This is the body-side half of a drone arm's folding joint. Its datum is the point on the arm's axis level with the hinge: x outward, y toward the hinge, z up.

- Inner tube: 35 mm square, 11 mm corner radii, 1.5 mm wall with ribs for threads, ending at x = −12.
- Hinge: vertical, at y = 23, on a 6 mm shoulder screw with a 50 mm shoulder. The moving knuckle is 28 mm high and folds 113°.
- Locked, a sliding sleeve closes over a cone round the arm, 46.6 mm across at x = 12 and 42.6 mm at x = 48. The moving half fills the cone's hinge side. The halves meet at top and bottom, on faces leaning 30° from vertical, nearer the hinge the farther they are from the arm's plane. Outward, these faces run 3° away from the hinge side; at x = 30 they pass through y = 0, z = ±20.6.
- The moving 35 mm round tube starts at x = 14. Three leads pass through.
- A storage clip turns on a vertical M3 bolt at (2, −38). With washers it is 36.4 mm high.
- Load: 150 N upward at x = 437. Outdoors.
- 18,000 a year.

Lugs, half cone and tube socket in one piece suit injection moulding, in PA6-GF30 for stiffness. The mould parts in the arm's plane, with slides for the socket, joint face and clip gap.

The socket grips 49 mm of tube. Thrust brings 71 N m to its middle, which over 35 × 49 mm peaks at about 5 MPa. A drafted socket would touch at one end only, so it is milled parallel to 35.05 mm. Six M3 screws, on top and both sides, hold the tube.

Two hinge lugs fill the shoulder's 50 mm and leave 28.4 mm for the knuckle. Solid, each would be nearly 11 mm thick and would sink in moulding, so pockets turn them into ribs. Their holes are drilled in line, at 6.1 mm.

The half cone's leaning faces form a V, so the wedged halves can't slide past each other. The clip's lugs stand 36 mm apart and squeeze its washers by 0.4 mm, for friction.

The model, in CadQuery:

```python
"""Inner fitting."""

import math
import cadquery as cq

DRAFT = 1
SEAT_DRAFT = 0.55
CLEAR = {3: 3.4, 4: 4.5, 5: 5.5}
WALL = 3
CABLE_BORE = 29
TUBE = 35
TUBE_CORNER = 11
FITTING_START, FITTING_STOP = -61, -12
FITTING_SCREWS = (-54, -26)
FITTING_HALF = 20.6
PIVOT_Y = 23
KNUCKLE_R, KNUCKLE_HALF, HEEL = 8.5, 14, 9
LUG_TOP = 25
HINGE_D = 6
HINGE_HOLE, CLIP_HOLE = HINGE_D + 0.1, 3.2
INNER_SEAT = TUBE + 0.05
SEAT_LEAD_IN = 0.5
JOINT_FACE, TONGUE_END = 12, 48  # the tongue carries the arm's bending into the sleeve
CONE_D, SPLIT_WEDGE, SPLIT_V = (46.6, 42.6), 3, 30
CLIP_AT = (2, -38)
CLIP_FORK = 18
CLIP_LUG_T = 4


def tan(degrees):
    return math.tan(math.radians(degrees))


def set_back(points, d):
    """An anticlockwise outline with each side moved inward by d."""
    moved = []
    for a, b, c in zip([points[-1], *points], points, [*points[1:], points[0]]):
        u = (cq.Vector(*b) - cq.Vector(*a)).normalized()
        v = (cq.Vector(*c) - cq.Vector(*b)).normalized()
        k = d / (1 + u.dot(v))
        moved.append((b[0] - k * (u.y + v.y), b[1] + k * (u.x + v.x)))
    return moved


def outline(points):
    return cq.Sketch().polygon([*points, points[0]])


def stepped(points, rows, r):
    """A solid over an outline, through rows of height and set-back."""
    sections = [
        outline(set_back(points, d)).vertices().fillet(r).moved(cq.Location(cq.Vector(0, 0, z)))
        for z, d in rows
    ]
    return cq.Workplane("XY").placeSketch(*sections).loft(ruled=True)


def spun_x(profile):
    """A solid round x from points (x, radius)."""
    return cq.Workplane("XY").polyline(profile).close().revolve(360, (0, 0, 0), (1, 0, 0))


def tube_seat(*rows):
    """The room for the inner tube, through rows of place and width."""
    sections = [
        cq.Sketch().rect(w, w).vertices().fillet(TUBE_CORNER + (w - TUBE) / 2).moved(cq.Location(cq.Vector(0, 0, x)))
        for x, w in rows
    ]
    return cq.Workplane("YZ").placeSketch(*sections).loft(ruled=True)


SCREW_SIDES = (-90, 0, 90)


def cone_r(x):
    """Radius of the cone that the two fittings form together."""
    return (CONE_D[0] + (CONE_D[1] - CONE_D[0]) * (x - JOINT_FACE) / (TONGUE_END - JOINT_FACE)) / 2


def outer_side():
    """The room on the outer fitting's side of the faces where the two half cones meet. These stand in a V, so that the wedged halves can't shear."""
    x, y, flank = -JOINT_FACE, (TONGUE_END + 3 * JOINT_FACE) / 2 * tan(SPLIT_WEDGE), FITTING_HALF * tan(SPLIT_V)
    corners = [(y - flank, 0), (y + flank, -2 * FITTING_HALF), (TUBE, -2 * FITTING_HALF), (TUBE, 2 * FITTING_HALF), (y + flank, 2 * FITTING_HALF)]
    wire = cq.Wire.makePolygon([cq.Vector(x, *c) for c in corners], close=True)
    along = cq.Vector(1, -tan(SPLIT_WEDGE), 0) * (2 * TONGUE_END)
    return cq.Workplane(obj=cq.Solid.extrudeLinear(cq.Face.makeFromWires(wire), along))


JOINT_BORE = 36.6
LUG = [(-21, 18.5), (-12.6, 18.5), (-12.6, 9), (-7, 0), (JOINT_FACE - 0.4, 0), (JOINT_FACE - 0.4, PIVOT_Y + 3), (5, PIVOT_Y + 10.5), (-21, PIVOT_Y + 10.5)]
LUG_CORE = [(-18.6, 21.2), (-12.2, 21.2), (-12.2, 31), (-18.6, 31)]
LUG_POCKETS = (  # depth, outline
    (7.5, [(-5.8, 25), (-3.4, 28.4), (-4.4, 31.4), (-10.2, 31.4), (-10.2, 25.6)]),
    (6.5, [(-5.8, 22.8), (-10.2, 23.4), (-10.2, 12), (-4, 18.4)]),
    (5.5, [(-2.4, 17), (-8.8, 10.2), (-6.5, 7), (1.5, 7), (0.6, 16.6)]),
    (5.4, [(-2, -16), (6, -16), (6, -6), (-2, -6)]),
    (3, [(-5.2, 1.8), (9.2, 1.8), (9.2, 5.6), (-6.4, 5.6)]),
    (5.5, [(2.8, 17.2), (3.6, 7), (9.2, 7), (9.2, 23), (6.2, 21.4)]),
    (6.5, [(-1.6, 28.6), (3.2, 27.8), (5.8, 24), (8.8, 25.6), (3.8, 31.4), (-2.2, 31.4)]),
)


def knuckle_gap():
    return cq.Workplane("XY", origin=(-HEEL, PIVOT_Y - KNUCKLE_R - 5, 0)).box(
        JOINT_FACE + HEEL, 30, 2 * KNUCKLE_HALF + 0.4, centered=(False, False, True)
    )


def inner_fitting_moulding():
    h, (cx, cy), r = FITTING_HALF, CLIP_AT, CONE_D[0] / 2
    section = (
        outline([(h + 0.3, 0), (h, h), (-h, h), (-h - 0.3, 0), (-h, -h), (h, -h)])
        .vertices(">Y or <Y")
        .fillet(TUBE_CORNER + WALL)
    )
    body = cq.Workplane("YZ", origin=(FITTING_START, 0, 0)).placeSketch(section).extrude(-HEEL - FITTING_START)
    body = body.union(spun_x([(FITTING_STOP, 0), (FITTING_STOP, r), (JOINT_FACE - 0.2, r), (JOINT_FACE - 0.2, 0)]))

    # tongue
    tongue = spun_x([(JOINT_FACE - 0.2, 0), (JOINT_FACE - 0.2, r), (JOINT_FACE, r), (TONGUE_END - 0.2, cone_r(TONGUE_END - 0.2)), (TONGUE_END - 0.2, 0)])
    body = body.union(tongue.cut(outer_side()))

    body = body.union(stepped(LUG, ((-LUG_TOP, 0.4), (0, 0), (LUG_TOP, 0.4)), 1.2))
    for way in (1, -1):
        # lugs for the clip
        clip_lug = (
            cq.Workplane(cq.Plane((cx, cy / 2 + 1, way * CLIP_FORK), (0, 1, 0), (0, 0, way)))
            .slot2D(2 - cy + 13, 13)
            .extrude(CLIP_LUG_T, taper=DRAFT)
        )
        body = body.union(clip_lug)
        for depth, pocket in LUG_POCKETS:
            body = body.cut(stepped(pocket, ((way * LUG_TOP, 0), (way * (LUG_TOP - depth), 0.15)), 0.5))
        body = body.cut(stepped(LUG_CORE, ((way * LUG_TOP, 0), (way * 1.5, 0.4)), 1))
        hinge_core = (
            cq.Workplane(cq.Plane((0, PIVOT_Y, way * LUG_TOP), (1, 0, 0), (0, 0, -way)))
            .circle((HINGE_HOLE - 0.4) / 2)
            .extrude(LUG_TOP - KNUCKLE_HALF, taper=DRAFT)
        )
        body = body.cut(hinge_core)  # cored, to be drilled in line

    boss = cq.Workplane("XY", origin=(sum(FITTING_SCREWS) / 2, 0, h - 1)).circle(9 / 2).extrude(1.8, taper=5)
    body = body.union(boss)
    body = body.cut(knuckle_gap())
    body = body.cut(cq.Workplane("XY", origin=(cx, cy, 0)).circle(CLIP_HOLE / 2).extrude(LUG_TOP, both=True))
    body = body.cut(tube_seat((FITTING_START, TUBE - 0.2), (FITTING_STOP, TUBE - 0.2 - 2 * (FITTING_STOP - FITTING_START) * tan(SEAT_DRAFT))))  # to be milled
    return body.cut(spun_x([(FITTING_STOP, 0), (FITTING_STOP, CABLE_BORE / 2), (-HEEL, CABLE_BORE / 2), (-HEEL, JOINT_BORE / 2 - 0.3), (TONGUE_END, JOINT_BORE / 2 + 0.2), (TONGUE_END, 0)]))


fitting = inner_fitting_moulding()
fitting = fitting.cut(tube_seat((FITTING_START, INNER_SEAT + 2 * SEAT_LEAD_IN), (FITTING_START + SEAT_LEAD_IN, INNER_SEAT), (FITTING_STOP, INNER_SEAT)))
fitting = fitting.cut(cq.Workplane("XY", origin=(0, PIVOT_Y, 0)).circle(HINGE_HOLE / 2).extrude(LUG_TOP, both=True))
screws = cq.Workplane("XY").pushPoints([(x, 0) for x in FITTING_SCREWS]).circle(CLEAR[3] / 2).extrude(TUBE)
for side in SCREW_SIDES:
    fitting = fitting.cut(screws.rotate((0, 0, 0), (1, 0, 0), side))

result = fitting
```
